A nut at the front of a gas turbine's compressor rotor clamps ten discs on their splined shaft, and a ring is needed between the nut and the first disc that also centres this disc at 26,300 rpm. The disc offers a recess 42 mm wide and 3 mm deep round a splined hole that measures 37.95 mm at the tooth roots; counted forward from the recess's floor, the shaft has a ground pilot of 31.03 mm up to 5 mm, a relief up to 8 mm, and then the thread M30 × 1.5. The nut has a 38 mm face on a 45 mm body, a fixed bore of 56 mm surrounds the place, and 24 rings are needed a year.

The nut's face reaches only as far as the roots of the disc's spline, so on its own it would press on the ends of the spline teeth. The collar carries the force out to 42 mm, on to solid metal.

It also bridges the step between pilot and disc. The bore is 31.00 mm and the outside 42.03 mm, which gives 0.03 mm of interference at each. At speed the ring's own hoop stress is 7,800 × (2,754 × 0.018)² = 19 MPa. This opens the bore by only 0.003 mm, so the grip on the shaft stays; the disc's grip is to be tested.

A width of 7 mm puts the nut's seat over the thread relief, 2 mm ahead of the pilot, so the nut can draw tight. It also holds the 45 mm nut 4 mm clear of the disc.

I turn it from heat-treated 34CrNiMo6. Bore and outside are ground in one holding, because any error between them would put the disc out of balance.

The part in build123d (millimetres):

```python
"""Rotor collar. Centres the first disc on the shaft, and spreads the force of the rotor nut."""

from build123d import *

PILOT_GRIP = 0.03
LEAD_IN = 0.5
ROTOR_COLLAR = (31, 42, 7)


def outline(points, plane=Plane.XY):
    """A polygon; a third number rounds its corner."""
    with BuildSketch(plane) as sketch:
        Polygon(*[p[:2] for p in points], align=None)
        for u, v, radius in (p for p in points if len(p) == 3):
            fillet(sketch.vertices().sort_by_distance((u, v, 0))[0], radius)
    return sketch.sketch


def steps(start, sizes, lead=LEAD_IN):
    """A shaft from (diameter, end) steps, with a lead-in at each corner that stands out; a negative lead gives a bore."""
    beyond = 0 if lead > 0 else float("inf")
    radii = [beyond, *(d / 2 for d, _ in sizes), beyond]
    ends = [start, *(end for _, end in sizes)]
    section = []
    for before, r, after, x0, x1 in zip(radii, radii[1:], radii[2:], ends, ends[1:]):
        section += [(x0, r - lead), (x0 + abs(lead), r)] if (r - before) / lead > 1 else [(x0, r)]
        section += [(x1 - abs(lead), r), (x1, r - lead)] if (r - after) / lead > 1 else [(x1, r)]
    return section


def closed(outside, inside=None):
    """The section between an outside and a bore, or the axis."""
    return [*outside, *reversed(inside or [(outside[0][0], 0), (outside[-1][0], 0)])]


def turn(section, mode=Mode.ADD, z=0):
    """Revolves a section about X, or about a line z above it."""
    revolve(outline(section, Plane.XY.offset(z)), Axis((0, 0, z), (1, 0, 0)), mode=mode)


COLLAR_OUTSIDE = steps(0, [(ROTOR_COLLAR[1] + PILOT_GRIP, ROTOR_COLLAR[2])], 0.3)
COLLAR_INSIDE = steps(0, [(ROTOR_COLLAR[0], ROTOR_COLLAR[2])], -0.3)

with BuildPart() as collar:
    turn(closed(COLLAR_OUTSIDE, COLLAR_INSIDE))

result = collar.part
```
